A cross rod under the vehicle carries the gripper, and a 10 kg load in the jaws twists it with 20 N m. Nothing else keeps the rod from turning, so a lever at each end must pass that torque into the side plate. Assume that one lever may have to take it all.

Measured from the rod's axis: the rod is stainless, 13.5 across at the lever, with a 5 mm cross hole for a 5 × 22 pin, 6 from the side plate's inner face. The side plate, of 15 mm HDPE, has a blind hole for a 6 × 22 peg, 33 below the axis and square to the cross hole, and the peg must enter it by 10. Both are turned 3° with the gripper: the cross hole dips forward, and the peg's hole lies 1.7 aft of straight down. The lever lies against the plate's inner face. From that face about 40 mm is free along the rod. It works in sea water. Make 120 a year, two for each vehicle.

With 20 N m on one lever, the peg at 33 carries 606 N. The 5 mm pin, sheared on both sides of a 13.5 rod, carries 1,480 N a side, or 75 MPa. In the plate the peg bears on 6 × 10 with 10 MPa, under half of HDPE's yield of about 25.

Stainless steel 316 matches the rod, so the joint forms no corrosion pair, and it bears the pin well: the eye's 4.2 mm wall sees about 70 MPa. The thickness is 12, because a 22 mm peg then stands out by the 10 that the plate needs. The lever's cross hole, at half thickness, then meets the rod's at 6 from the plate.

The shape is a flat bar with round ends, 22 wide, milled in one outline. A 13.55 bore slides over the rod. The peg's hole and the cross hole are reamed 0.02 under size, so pin and peg are pressed in and stay. The cross hole runs through the full width of the eye, and the 22 mm pin ends flush with both sides.

The model, in CadQuery:

```python
"""Rod lever."""

import cadquery as cq

TIGHT = 0.02

PAINTED_ROD_D = 13.5
LEVER, LEVER_T, ROD_PIN, PEG = 33, 12, (5, 22), (6, 22)  # the levers keep the front rod from turning
EYE_R = 11


def make_rod_lever():
    """Pinned on the rod and pegged into a side plate: the pair carries the 20 N m that a 10 kg load in the jaws puts on the rod.

    Drawn upright, without the 3 degree turn; the origin is on the rod's axis at half thickness, 6 from the plate's face.
    """
    pin_hole = cq.Workplane("YZ").circle((ROD_PIN[0] - TIGHT) / 2).extrude(EYE_R + 1, both=True)
    return (
        cq.Workplane("XY")
        .center(0, -LEVER / 2)
        .slot2D(LEVER + 2 * EYE_R, 2 * EYE_R, angle=90)
        .extrude(LEVER_T / 2, both=True)
        .faces(">Z")
        .workplane(origin=(0, 0, 0))
        .hole(PAINTED_ROD_D + 0.05)
        .faces(">Z")
        .workplane(origin=(0, -LEVER, 0))
        .hole(PEG[0] - TIGHT)
        .cut(pin_hole)
    )


result = make_rod_lever()
```
